A camera yoke's two arms need identical removable outer covers: 40,000 a year. Distances out are from the pan axis, heights from the tilt axis. Two bosses with 1.7 mm pilots end 57 mm out, level with the axis and 17.5 mm to each side.

The steel arm's outer face is 50 mm out, 2 mm thick and 52 mm wide. Low on each edge a lug runs from 26 to 36 mm off centre, its top at -81.8 mm. The neighbouring skin is a cone of 69 mm radius at -79.5 mm, leaning in 7°. Its mitred edges stand 29.6 mm off centre at +3.5 mm and 50.7 mm at -81.3 mm. The foot turns inside a fixed lip of 70 mm radius, above a fixed ledge at -82.3 mm with a bore of 64.5 mm radius. A harness at the axis and, in one arm, a 36 mm motor centred at -70.2 mm reach 62 mm out. The head's round shoulder is 59.5 mm across and ends 39.5 mm out. Fingers will pull at the foot.

The cap is one ABS moulding: a drum that continues the head's shoulder, and the arm's skin below it. The drum's face is 64.5 mm out and its inner side 62.5 mm, which just clears the harness.

Two screws in counterbored pillars hold the drum, and a shallow recess takes a disc that hides them. They sit more than 80 mm above the foot, which has only 0.8 mm to the fixed lip. Screws alone would let it spring out, so two hooks, 68 mm apart, reach over the lugs and catch 1 mm deep behind them. Two upright blades bear on the arm's outer face from the other side, each on a small point. The hooks are drawn 0.04 mm into the steel and the points 0.24 mm, to spring the skin lightly and keep it from rattling. Sheet and moulding can each be about 0.1 mm off, so this nip of 0.28 mm can come out anywhere from 0.08 to 0.48 mm. With only 0.04 mm on each side, up to 0.12 mm of play could be left. The points are 0.6 mm long and crush where the fit is tight.

A rib stiffens the foot and is cut back to clear the motor. Its sketch starts at 0.8 mm, and its draft thickens it to 1.2 mm where it meets the middle of the 2 mm skin. From 1.1 mm it would reach 1.5 mm there, and a sink line could show outside. The hooks keep 1.1 mm for strength; they reach 1.35 mm at the skin, which can leave a faint mark low on the foot. The blades are 5 mm high and 1 mm thick behind their points, which makes 1.2 mm at the skin. Round pins 2.2 mm across would be 2.4 mm thick there, and could leave sink spots too. The hooks catch below the skin's edge, so the mould needs no slide. Mitred edges, 0.3 mm clear, hide the joint.

The part in FreeCAD (millimetres):

```python
"""Drum cap. The drum, with the outer skin of the arm under it.

The arm's shapes are drawn with z up from the table, where the tilt axis is at 134.5.
on_cap turns them to the cap's own axes: z out from the pan axis, y up from the tilt axis.
"""

import math
import FreeCAD as App
import Part
from FreeCAD import Vector

WALL = 2
SHEET = 2


def tan(angle):
    return math.tan(math.radians(angle))


def polar(r, angle):
    return r * math.cos(math.radians(angle)), r * math.sin(math.radians(angle))


def mirrored(*points):
    return [(side * x, y) for x, y in points for side in (1, -1)]


TOP_Z = 55
AXIS_Z, SEAM_Z, SKIRT_Z = 134.5, 138, 53.2
CONE_R, CONE_LEAN = 69, 7  # radius at TOP_Z
BAND_LEAN = 14
SLOT_X = 41
DRUM_R = 29.8
DRUM_X = 64.5
MITRE_LAND, REST_AT = 0.25, (22, 76)  # the drum caps meet the neighbouring skin in mitres and rest on the frame
REST, REST_POINT, REST_NIP = (1, 5), 0.6, 0.24  # upright blades, thin against sink marks; their points reach into the frame and crush
HOOK_Y, HOOK_BACK, HOOK_ROOT, HOOK_H, HOOK_RISE = 34, 44, 56.5, 4, 15  # two hooks hold each cap's foot to the frame
HOOK_CATCH, HOOK_LEAD, HOOK_GAP, HOOK_T, NIP = 1, (1, 1.5), 0.3, 1.1, 0.04  # hooks and blades nip the frame from opposite sides and spring the skin
RIB_Z, RIB_T, RIB_EDGE = 55.5, 0.8, [(62.8, 17), (52, 33), (47.5, 50)]  # stiffens the cap's foot and clears the tilt motor; 1.2 thick at the skin
DISC_R, DISC_T = 26, 0.5
SEAM = 0.3
SEAT_L = 7
CAP_SCREWS = [polar(17.5, a) for a in (0, 180)]
FRAME_X = 50
LUG_Z = (49.2, 52.7)
HOOK_Z = LUG_Z[1] - HOOK_CATCH - HOOK_LEAD[1]


def polygon_face(points):
    return Part.Face(Part.makePolygon([*points, points[0]]))


def pin(d, tip, root, draft=0.5):
    """A drafted boss or core pin along z, d across at its tip."""
    wide = d / 2 + abs(root - tip) * tan(draft)
    return Part.makeCone(d / 2, wide, abs(root - tip), Vector(0, 0, tip), Vector(0, 0, root - tip))


def drafted_blade(width, length, height, draft=0.5):
    """A blade up from z = 0 that widens on all sides, with its corners rounded by the draft."""
    x, y = width / 2, length / 2
    up = Vector(0, 0, height)
    corners = [Vector(x, -y, 0), Vector(x, y, 0), Vector(-x, y, 0), Vector(-x, -y, 0)]
    core = Part.makeBox(width, length, height, corners[3])
    flanks = []
    for start, end in zip(corners, corners[1:] + corners[:1]):
        along = end - start
        out = Vector(along.y, -along.x, 0).normalize() * (height * tan(draft))
        section = polygon_face([start, start + up, start + up + out])
        flanks.append(section.extrude(along))
        flanks.append(section.revolve(start, Vector(0, 0, 1), -90))
    return core.multiFuse(flanks).removeSplitter()


def band_y(z):
    return DRUM_R + (SEAM_Z - z) * tan(BAND_LEAN)


def cone_r(z):
    return CONE_R - (z - TOP_Z) * tan(CONE_LEAN)


def yoke_cone(inset, top, foot=SKIRT_Z):
    cone = Part.makeCone(cone_r(foot) - inset, cone_r(top) - inset, top - foot, Vector(0, 0, foot))
    return cone.rotated(Vector(0, 0, 0), Vector(0, 0, 1), 180)  # keeps the cone's seam edge out of the skin


def arm_opening(gap):
    """An arm's open side, whose mitres follow the neighbouring skin's edges."""
    sections = []
    for z in (SKIRT_Z - 1, 80, 110, SEAM_Z + 1):  # they run straight on through the foot
        ends = [(cone_r(z) - inset, band_y(z) - inset - MITRE_LAND) for inset in (WALL + 1, -1)]
        half = [*((math.sqrt(r * r - y * y) + gap, y) for r, y in ends), (CONE_R + 5, ends[1][1])]
        outline = [*[(x, -y) for x, y in half], *half[::-1]]
        sections.append(Part.makePolygon([Vector(x, y, z) for x, y in [*outline, outline[0]]]))
    return Part.makeLoft(sections, True, False, False, 8)


def on_cap(part):
    return part.translated(Vector(0, 0, -AXIS_Z)).rotated(Vector(0, 0, 0), Vector(1, 1, 1), -120)


def cap_seat():
    """What the arm takes out of a drum cap."""
    return on_cap(yoke_cone(-SEAM, SEAM_Z + SEAM).cut(arm_opening(SEAM)))


def cap_counterbore():
    return pin(4.8, FRAME_X + SEAT_L + WALL, DRUM_X)


def hook_edge():
    """A hook's lower edge in x and z, from root to tip. The catch lies below the skin's foot, so the mould needs no slide."""
    catch, top = FRAME_X - SHEET + NIP, LUG_Z[1]
    return [(HOOK_ROOT, SKIRT_Z), (catch, top + HOOK_GAP), (catch, top - HOOK_CATCH), (catch - HOOK_LEAD[0], HOOK_Z)]


def drafted_section(thick):
    """A section from HOOK_BACK out to CONE_R, thick across at HOOK_BACK."""
    thin, wide = thick / 2, thick / 2 + (CONE_R - HOOK_BACK) * tan(0.5)
    return [(HOOK_BACK, -thin), (CONE_R, -wide), (CONE_R, wide), (HOOK_BACK, thin)]


def cap_foot():
    """A rib along the inside of a cap's foot, and two hooks that reach over the frame's lugs and drop behind them."""
    reach, top = CONE_R - HOOK_BACK, SKIRT_Z + HOOK_H
    hook_outline = [
        (CONE_R, SKIRT_Z),
        (CONE_R, top + reach * tan(HOOK_RISE)),
        (HOOK_BACK, top),
        (HOOK_BACK, HOOK_Z + 0.2),
        *hook_edge()[::-1],
    ]
    hook_side = polygon_face([Vector(x, -CONE_R, z) for x, z in hook_outline]).extrude(Vector(0, 2 * CONE_R, 0))
    hooks = []
    for y, z in mirrored((HOOK_Y, 0)):
        section = polygon_face([Vector(x, y + t, z) for x, t in drafted_section(HOOK_T)])
        hooks.append(section.extrude(Vector(0, 0, AXIS_Z)).common(hook_side))

    half = [*RIB_EDGE, (CONE_R, RIB_EDGE[-1][1])]
    outline = [*[(x, -y) for x, y in half], *half[::-1]]
    rib_outline = polygon_face([Vector(x, y, 0) for x, y in outline]).extrude(Vector(0, 0, AXIS_Z))
    section = polygon_face([Vector(x, -CONE_R, RIB_Z + t) for x, t in drafted_section(RIB_T)])
    rib = section.extrude(Vector(0, 2 * CONE_R, 0)).common(rib_outline)
    return rib.multiFuse(hooks).common(yoke_cone(WALL / 2, SEAM_Z, HOOK_Z - 1))


drum = pin(2 * DRUM_R - 0.5, DRUM_X, SLOT_X, 0.6)
rim = max(drum.Edges, key=lambda edge: edge.BoundBox.ZMin)
cap = drum.makeFillet(0.6, [rim])
cap = cap.fuse(on_cap(yoke_cone(0, SEAM_Z))).cut(cap_seat())
cap = cap.cut(pin(2 * (DRUM_R - WALL) - 0.5, DRUM_X - WALL, SLOT_X, 0.6))
cap = cap.cut(on_cap(yoke_cone(WALL, SEAM_Z)))

# two blades rest on the frame, each on a point that crushes where the fit is tight
for x, y in mirrored((REST_AT[0], REST_AT[1] - AXIS_Z)):
    tip = FRAME_X - REST_NIP
    end = tip + REST_POINT
    point = pin(0.2, tip, end, 30).translated(Vector(x, y, 0))
    blade = drafted_blade(*REST, DRUM_X - end).translated(Vector(x, y, end))
    rest = blade.fuse(point)
    cap = cap.fuse(rest.common(on_cap(yoke_cone(WALL / 2, SEAM_Z))))

cap = cap.fuse(on_cap(cap_foot()))

for x, y in CAP_SCREWS:
    boss = pin(7.6, FRAME_X + SEAT_L, DRUM_X - 1).translated(Vector(x, y, 0))
    counterbore = cap_counterbore().translated(Vector(x, y, 0))
    cap = cap.fuse(boss).cut(counterbore)

for x, y in CAP_SCREWS:
    cap = cap.cut(Part.makeCylinder(1.25, DRUM_X, Vector(x, y, 0)))
cap = cap.cut(Part.makeCylinder(DISC_R + 0.2, DISC_T, Vector(0, 0, DRUM_X - DISC_T)))

result = cap.removeSplitter()
Part.show(result)
```
